Two of these rods guide the carriage of a pneumatic slide that travels 35 mm, so 1,000 are needed a year. Heights count from the top face of the base. Below it, each rod is pressed into an aluminium seat of 7.97 mm H6, 10.5 mm deep, with a ledge at the bottom. Above it, two sealed ball bushes for an 8 mm shaft run end to end; they cover 3 to 51 mm with the slide withdrawn and 38 to 86 mm with it out. A cover over the rod leaves room up to 87.5 mm. In a collision the rod takes 50 N sideways, acting 154 mm up, and abrasive dust is about.

Balls run directly on this rod, so it must be hard, round and smooth. I buy 8 mm shafting that is already hardened and ground to h6, and only face and chamfer the ends on a lathe. The collision bends the rod most where it leaves the base: 50 × 154 = 7,700 N mm over a section modulus of 50 mm³ gives 154 MPa, which hardened steel takes easily.

The length is 97 mm: 10.5 mm in the seat and 86.5 mm above it. That keeps the upper bush fully on the rod with the slide out, and stays 1 mm short of the cover when it is withdrawn. The foot tapers at 15° from 7.4 mm, so that it enters the tight seat straight and doesn't shave the aluminium. A 0.5 mm chamfer at the top leads the rod into the bushes.

The model, in build123d:

```python
"""Guide rod. Its foot has a 15 degree lead for the press, and its top a chamfer for the bushes.

The foot's end is z = 0, which lies 10.5 mm below the top face of the base.
"""

from build123d import *

EDGE = 0.5
BREAK = 0.3  # depth of the foot's lead, on the radius
GUIDE_ROD_D = 8
GUIDE_ROD_L = 97
GUIDE_ROD_LEAD = 1.1


def outline(corners):
    """A sketch through (x, y) or (x, y, radius) corners."""
    with BuildSketch(mode=Mode.PRIVATE) as sketch:
        Polygon(*[c[:2] for c in corners], align=None)
        for x, y, radius in (c for c in corners if len(c) == 3):
            fillet(sketch.vertices().sort_by_distance((x, y, 0))[0], radius)
    return sketch.sketch


def section(points):
    """Half the section of a round piece about z, through (diameter, z) or (diameter, z, radius) points."""
    return Plane.XZ * outline([(d / 2, *rest) for d, *rest in points])


with BuildPart() as rod:
    revolve(section([(0, 0), (GUIDE_ROD_D - 2 * BREAK, 0), (GUIDE_ROD_D, GUIDE_ROD_LEAD), (GUIDE_ROD_D, GUIDE_ROD_L - EDGE),
                     (GUIDE_ROD_D - 2 * EDGE, GUIDE_ROD_L), (0, GUIDE_ROD_L)]), Axis.Z)

result = rod.part
```
